- This is the right-hand bogie beam of a 600 kg shelf carrier. It holds a drive wheel's reducer in front and a swivel caster behind, and rocks on a pin between them.
- Datum: wheel axle, at the reducer's flange face; outboard is positive.
- Reducer: enters from inboard; 82 spigot, six M6 on a 97 circle. The middle of the wheel's tread is 54 outboard.
- Pin: 25 diameter, 205 behind and 20 below the axle. Free length from -8 (lug face) to +48 (washer). Flanged bushes: 28 outside, flange 1.5 thick.
- Caster: top plate 8 above the axle, centred 320 behind and 26 inboard; four M8, 60 x 56 apart.
- Stops at 2.3 degrees each way: 20 mm rubber buffers, one with its top 45 below the axle and 80 ahead, one with its underside 65 above the axle. Both stand 4 outboard.
- Load: up to 2.9 kN down at the pin, shared by wheel and caster; knocks from floor joints.
- Indoors, dusty; 2,000 a year.

The beam joins a ring, a long boss and an offset caster pad in three planes. Sand-cast ductile iron makes that in one piece and stands shocks from floor joints. Both bores and the ring's inboard face, which squares the reducer, are cut in one set-up, so the axle stays parallel to the pin.

The wheel takes 115/320 of the pin load, 1.04 kN. Beside the boss the beam is 45 mm high and 15 mm thick: 1,040 x 185/(15 x 45²/6) is about 38 MPa in bending. The wheel's load acts 46 mm outboard of the beam's middle and twists it as well: 1,040 x 46/(0.267 x 45 x 15²) is 18 MPa in shear. Behind the boss the caster's 1.86 kN, 95 mm away and 34 mm inboard of the beam's middle, gives 35 MPa in bending and 23 MPa in shear. That side works harder: √(35² + 3 x 23²) is about 53 MPa, against some 250 MPa at yield.

- **Ring:** 112 mm outside and 16 mm thick, round the 82 mm spigot.
- **Boss:** about 41 mm across and 52.6 mm long. With two 1.5 mm flanges it leaves 0.2 mm of play at each end of the 56 mm space.
- **Caster pad:** 13 mm thick, milled underneath and spot-faced above to leave 10 mm under the screw heads.
- **Stops:** the nose and a small crown over the ring lie at the heights where they meet their buffers at the end of the swing.

The sides draft both ways from a parting 4 mm outboard of the flange face. Paint finishes it.

The part in build123d (millimetres):

```python
"""Right rocker. The bogie's beam: the wheel's reducer in front of the pivot, a castor behind it; y is up."""

import math
from build123d import *

WALL = 3
DECK_Z = 180
LEDGE_Z = DECK_Z - 2 * WALL
CLEAR = {3: 3.4, 4: 4.5, 5: 5.5, 6: 6.6, 8: 9}  # ISO 273 clearance holes
LEAD = 0.5
SHEET = 4
FLOOR_TOP = 30
CASTER_X = 320
CASTER_Y = 210
CASTER_H = 98
CASTER_HOLES = (30, 28)
WHEEL_R = 90
ROCKER_Y, ROCKER_T, ROCKER_PARTING, ROCKER_RING_R, ROCKER_BORE, ROCKER_SCREW_R = 236, 16, 4, 56, 82, 48.5
ROCKER_ARM, ROCKER_Z, ROCKER_SWING, BOSS_R = 205, 70, 2.3, 20
BEAM_Z, BEAM_TOP, CASTER_PAD = 55, 100, 10
BUFFER_X, BUFFER_R, BUFFER_L = 80, 10, 15  # one buffer stands under the rocker's nose, one hangs over its ring
LUG_Y = 200
LUG_T = 28
STUB_FREE = 56
ROCKER_BUSH_D = 28
BUSH_FLANGE = 1.5
END_PLAY = 0.2
STOCK = 1.5
BUSH_LEAD = 1.7
BOSS_ENDS = [LUG_Y + LUG_T - ROCKER_Y + y for y in (BUSH_FLANGE + END_PLAY, STUB_FREE - BUSH_FLANGE - END_PLAY)]
SPOT_D = 15
SIDES = (1, -1)


def ring_of(radius, count, start=0):
    return [(radius * math.cos(a), radius * math.sin(a)) for a in (math.radians(start + 360 * k / count) for k in range(count))]


def both_sides(points):
    return [(x, s * y) for x, y in points for s in SIDES]


def corners(x, y):
    return both_sides([(x, y), (-x, y)])


def shifted(points, x=0, y=0):
    return [(u + x, v + y) for u, v in points]


def outline(points):
    """A face through corners (u, v) or (u, v, radius)."""
    with BuildSketch(mode=Mode.PRIVATE) as sketch:
        with BuildLine():
            Polyline(*[p[:2] for p in points], close=True)
        make_face()
        for u, v, radius in (p for p in points if len(p) == 3):
            fillet(sketch.vertices().sort_by_distance((u, v, 0))[0], radius)
    return sketch.face()


def prism(face, start, end, plane=Plane.XY, draft=0, edge=0):
    """The face drawn from start to end along the plane's normal, leaning in by draft, its far edge rounded."""
    way = plane.z_dir * math.copysign(1, end - start)
    placed = plane.offset(start) * face
    with BuildPart(mode=Mode.PRIVATE) as solid:
        extrude(placed if placed.normal_at().dot(way) > 0 else -placed, amount=abs(end - start), taper=draft)
        if edge:
            fillet(solid.faces().sort_by(Axis((0, 0, 0), way))[-1].edges(), edge)
    return solid.part


def block(x0, x1, y0, y1, z0, z1):
    return Solid.make_box(abs(x1 - x0), abs(y1 - y0), abs(z1 - z0), Plane((min(x0, x1), min(y0, y1), min(z0, z1))))


def turned(points):
    """A solid of revolution about z through corners (r, z) or (r, z, radius)."""
    with BuildPart(mode=Mode.PRIVATE) as solid:
        revolve(Plane.XZ * outline(points), Axis.Z)
    return solid.part


def rods(points, d, start, end, plane=Plane.XY, draft=0):
    """Cylinders of diameter d at start, along the plane's normal; with draft they narrow toward end."""
    way, length = plane.z_dir * math.copysign(1, end - start), abs(end - start)
    seats = [Plane(plane.from_local_coords((u, v, start)), plane.x_dir, way) for u, v in points]
    if draft:
        return [Solid.make_cone(d / 2, d / 2 - length * math.tan(math.radians(draft)), length, seat) for seat in seats]
    return [Solid.make_cylinder(d / 2, length, seat) for seat in seats]


AXIS = [(0, 0)]
ALONG_Y = Plane.ZX  # points are (z, x), lengths run along y
ROCKER_SCREWS = ring_of(ROCKER_SCREW_R, 6, 30)


def parted(face, below, parting, above, plane=Plane.XY, draft=1.5):
    """A cast form that narrows both ways from its parting."""
    return [prism(face, parting, end, plane, draft) for end in (below, above)]


def bores(points, d, start, end, plane=Plane.XY, leads=(LEAD, LEAD)):
    """Through bores with a lead-in at their start and, unless its size is 0, at their end."""
    r, way, (first, last) = d / 2, math.copysign(1, end - start), leads
    far = [(r, end - way * last), (r + last, end)] if last else [(r, end)]
    tool = turned([(0, start), (r + first, start), (r, start + way * first), *far, (0, end)])
    return [plane.location * Pos(u, v) * tool for u, v in points]


ROCKER_PIVOT = [(-ROCKER_ARM, ROCKER_Z - WHEEL_R)]
PAD_FACE, PAD_ROOT = CASTER_H - WHEEL_R, 42 - CASTER_X  # the castor's seat, and where it meets the beam
PAD_HOLES = shifted(corners(*CASTER_HOLES[::-1]), CASTER_Y - ROCKER_Y, -CASTER_X)


def from_axle(points):
    """A face through corners whose heights are those above the floor."""
    return Pos(0, -WHEEL_R) * outline(points)


def rocker_casting():
    mid, low, high = ROCKER_PARTING, -STOCK, ROCKER_T + STOCK
    ring, bore, (inner, outer) = ROCKER_RING_R, ROCKER_BORE / 2 - 2, BOSS_ENDS
    nose, root, tail = BUFFER_X + BUFFER_R, PAD_ROOT, -CASTER_X - 42
    chin = FLOOR_TOP + BUFFER_L + (nose - 1 + ROCKER_ARM) * math.tan(math.radians(ROCKER_SWING))
    crown = LEDGE_Z - SHEET - BUFFER_L - (BUFFER_R + 1 + ROCKER_ARM) * math.tan(math.radians(ROCKER_SWING))
    sole, back = CASTER_H - 3, CASTER_H + CASTER_PAD + 3
    beam = [(nose + 4, chin, 3), (nose + 4, chin + 16, 6), (0, 124), (-85, BEAM_TOP, 60), (root + 38, BEAM_TOP, 20), (root + 18, 122, 5), (root + 1, 122, 4), (root + 1, 84, 8), (root + 24, BEAM_Z, 8), (0, BEAM_Z), (0, chin)]
    pad = [(tail, sole, 3), (root + 18, sole, 3), (root + 18, 119, 4), (root + 2, 119, 4), (root + 2, back, 3), (tail, back, 3)]
    with BuildPart() as part:
        add(parted(from_axle(beam), 0.5, mid, ROCKER_T - 0.5))
        add(parted(from_axle([(-24, crown - 10), (24, crown - 10), (16, crown, 4), (-16, crown, 4)]), 0.5, mid, ROCKER_T - 0.5))
        add(turned([(0, low), (ring - 0.2, low), (ring, mid), (ring - 0.4, high), (0, high)]))
        add(Pos(*ROCKER_PIVOT[0]) * turned([(0, inner - STOCK), (BOSS_R + 0.7, inner - STOCK), (BOSS_R + 1, mid), (BOSS_R, outer + STOCK), (0, outer + STOCK)]))
        add(parted(from_axle(pad), CASTER_Y - ROCKER_Y - 39, mid, ROCKER_T - 0.5))
        add(turned([(0, low), (bore + 0.2, low), (bore, mid), (bore + 0.5, high), (0, high)]), mode=Mode.SUBTRACT)
    return part.part


inner, outer = BOSS_ENDS
with BuildPart() as part:
    add(rocker_casting())
    for points, r, (low, high) in ((AXIS, ROCKER_RING_R, (0, ROCKER_T)), (ROCKER_PIVOT, BOSS_R, BOSS_ENDS)):
        add(rods(points, 2 * r + 4, low - 5, low) + rods(points, 2 * r + 4, high, high + 5), mode=Mode.SUBTRACT)
    add(block(-400, PAD_ROOT, PAD_FACE - 9, PAD_FACE, -90, 30), mode=Mode.SUBTRACT)
    add(bores(AXIS, ROCKER_BORE, 0, ROCKER_T) + bores(ROCKER_PIVOT, ROCKER_BUSH_D, inner, outer, leads=(BUSH_LEAD, BUSH_LEAD)), mode=Mode.SUBTRACT)
    add(rods(ROCKER_SCREWS, CLEAR[6], -5, 30) + rods(PAD_HOLES, CLEAR[8], 0, 30, ALONG_Y), mode=Mode.SUBTRACT)
    add(rods(PAD_HOLES, SPOT_D, PAD_FACE + CASTER_PAD, 30, ALONG_Y), mode=Mode.SUBTRACT)

result = part.part
```
